We need the seal between a water pump's suction flange and the threaded flange that carries the customer's pipe.

The pump's raised face is Ø102 and stands 2 mm proud. It enters a recess in the threaded flange, Ø102.4 and 4 mm deep, until the iron faces round it meet. That leaves a gap of 2 mm for the seal. The iron faces carry the bolts' pull and the pipe's weight.

The end of the pipe may pass through the joint, so everything inside Ø61 must stay free, also once the joint is tight.

The water reaches 70 °C and 12 bar, with 16 bar on test. We build 6,000 pumps a year, with one seal of this size in each.

The iron faces fix the gap at 2 mm however hard the bolts are pulled, so the sheet's thickness alone sets the squeeze. I take 2.5 mm EPDM, which suits warm water: 0.5 / 2.5 = 20%.

The ring is Ø102 outside. The recess centres it with 0.2 mm a side, and its wall backs the rubber when pressure pushes outward.

The bore is Ø84, so the ring is 9 mm wide. Rubber keeps its volume, so the squeezed section needs 9 × 2.5 / 2 = 11.25 mm of width. Nearly all of the extra 2.25 mm goes inward, where 11.5 mm are free before the pipe's space begins. A ring that reached in to Ø61 would be squeezed into the pipe's way.

A flat ring needs no mould. It is cut from sheet on a steel-rule die.

The part in FreeCAD (millimetres):

```python
"""Inlet gasket."""

import FreeCAD as App
import Part
from FreeCAD import Vector

INLET = dict(raised=102)
GASKET_W = 9
GASKET_T = 2.5


def flat_ring(bore, outside, thick):
    ring = Part.makeCylinder(outside / 2, thick)
    return ring.cut(Part.makeCylinder(bore / 2, thick))


flange = INLET

result = flat_ring(flange["raised"] - 2 * GASKET_W, flange["raised"], GASKET_T)
Part.show(result)
```
